This is the left half, seen from outside, of one long side of a lifting roller bed. It joins a mirrored half at the bed's middle. Distances run from that joint, heights from the underside, and depths from the outer face.

- Length 1,740 mm; covers rest at 150 mm.
- Axle ends, M12: at 532 and 1,596, height 102, movable 4 mm either way.
- Lift block underneath: centred at 800, 40 wide, flush with the outer face.
- Welded on inside: an 8 mm flat along the bottom flange from 580 to 990, an 8 mm rib from it up the web at 800, and cross members to the opposite side at 935 and at the outer end.
- Worst load: 4.9 kN at the outer axle, carried at the lift block.
- Cover screws M5: 13 outside the face, at 22, 913, 957 and 1,710.
- Underneath, 30 inboard: M10 at 1,050 and 1,250, M8 at 200, and a 16 mm prop passing at 1,012.
- On the face: M8 at 975 and 1,450, height 95; M5 clips at 260 and 750, height 124.
- Bed mass matters.
- 240 a year.

The side is a beam that overhangs its lift block by about 0.8 m: 4.9 kN × 0.8 m = 3.9 kN·m. A 5 mm S235 sheet folded to a Z, 150 mm deep, has a section modulus of about 35,600 mm³ and sees roughly 110 MPa, at only 8.4 kg/m. This holds because the cross members, the axles and the beam bolted underneath keep the Z from bending sideways; left free, it would see about 170 MPa. The lift block's load comes up inboard of the web, and the flat and rib carry it across.

The Z puts each flange where it is needed. The bottom one turns 55 mm inward, over the lift block and the bolts underneath. The top one turns 21.5 mm outward, under the cover screws.

The larger openings are laser-cut in the flat. The axle bolts get slots 13 mm wide with 8 mm between end centres, which gives the 4 mm either way. The prop's hole is 20 mm. Cover and clip screws are tapped M5 straight into the 5 mm sheet, so no nuts are needed behind it. Two further 9 mm holes sit in the web at 1,200 and 1,400 mm. The halves are butt welded, then painted.

The model, in CadQuery:

```python
"""Side frame left."""

import cadquery as cq

M5 = 5
CLEAR = {4: 4.5, 5: 5.5, 8: 9, 10: 11, 12: 13.5, 16: 17.5, 20: 22}  # clearance holes
BED_L = 3480
SIDE_X, SIDE_H, SIDE_T, SIDE_R = 450, 150, 5, 5
SIDE_LIP, SIDE_FOOT = 21.5, 55  # top flange outward, bottom flange inward
RAIL_HOLE_Y, RAIL_HOLE_Z = (975, 1450), 95  # holes for a sensor rail, in both side frames
SPARE_HOLE_Y, SPARE_HOLE_Z = (1200, 1400), 110
CLIP_Y, CLIP_Z = (260, 750), 124  # cable clips behind the cover's lip
FLANGE_HOLE_X, BOND_Y = 420, 200  # holes in the bottom flange
SEAM_Y = 935
COVER_SCREW_X = 463
COVER_SCREW_IN = 22
COVER_SCREW_END = 30
COVER_SCREW_Y = (COVER_SCREW_IN, SEAM_Y - COVER_SCREW_IN, SEAM_Y + COVER_SCREW_IN, BED_L / 2 - COVER_SCREW_END)
AXLE_PITCH = 1064
AXLE_Y = [(k - 1.5) * AXLE_PITCH for k in range(4)]
AXLE_DROP = 48  # under the covers
AXLE_HOLE, AXLE_TAKE_UP = 13, 4  # each way, in slots: a screw at each end of an axle tensions its belt and sets it square
GUIDE_BAR = 50
GUIDE_Y = 1095
BEAM = 60
BEAM_Y = GUIDE_Y + (GUIDE_BAR + BEAM) / 2
BEAM_BOLT_Y = 100
PROP_Y, PROP_HOLE = 1012, 20
BOTH = (-1, 1)
BEND_R = SIDE_R + SIDE_T  # outside of the bends


# each side is two halves, butt welded and ground flush
side = (
    cq.Workplane("XZ")
    .moveTo(-SIDE_FOOT, 0)
    .hLineTo(-BEND_R)
    .tangentArcPoint((0, BEND_R), relative=False)
    .vLineTo(SIDE_H - BEND_R)
    .tangentArcPoint((SIDE_R, SIDE_H - SIDE_T), relative=False)
    .hLineTo(SIDE_LIP)
    .vLineTo(SIDE_H)
    .hLineTo(BEND_R - SIDE_T)
    .tangentArcPoint((-SIDE_T, SIDE_H - BEND_R), relative=False)
    .vLineTo(SIDE_T + SIDE_R)
    .tangentArcPoint((-SIDE_T - SIDE_R, SIDE_T), relative=False)
    .hLineTo(-SIDE_FOOT)
    .close()
    .extrude(BED_L / 2)
)

# web
axle_slots = (
    cq.Workplane("YZ")
    .pushPoints([(-y, SIDE_H - AXLE_DROP) for y in AXLE_Y[2:]])
    .slot2D(2 * AXLE_TAKE_UP + AXLE_HOLE, AXLE_HOLE)
    .extrude(-SIDE_T)
)
rail_holes = (
    cq.Workplane("YZ")
    .pushPoints([(-y, RAIL_HOLE_Z) for y in RAIL_HOLE_Y] + [(-y, SPARE_HOLE_Z) for y in SPARE_HOLE_Y])
    .circle(CLEAR[8] / 2)
    .extrude(-SIDE_T)
)
clip_holes = (
    cq.Workplane("YZ")
    .pushPoints([(-y, CLIP_Z) for y in CLIP_Y])
    .circle(M5 / 2)
    .extrude(-SIDE_T)
)
side = side.cut(axle_slots).cut(rail_holes).cut(clip_holes)

# bottom flange
flange_holes = (
    cq.Workplane("XY")
    .pushPoints([(FLANGE_HOLE_X - SIDE_X, -(BEAM_Y + s * BEAM_BOLT_Y)) for s in BOTH])
    .circle(CLEAR[10] / 2)
    .extrude(SIDE_T)
)
bond_hole = cq.Workplane("XY").center(FLANGE_HOLE_X - SIDE_X, -BOND_Y).circle(CLEAR[8] / 2).extrude(SIDE_T)
prop_hole = cq.Workplane("XY").center(FLANGE_HOLE_X - SIDE_X, -PROP_Y).circle(PROP_HOLE / 2).extrude(SIDE_T)
side = side.cut(flange_holes).cut(bond_hole).cut(prop_hole)

# top flange
cover_holes = (
    cq.Workplane("XY")
    .workplane(offset=SIDE_H)
    .pushPoints([(COVER_SCREW_X - SIDE_X, -y) for y in COVER_SCREW_Y])
    .circle(M5 / 2)
    .extrude(-SIDE_T)
)
side = side.cut(cover_holes)

result = side
```
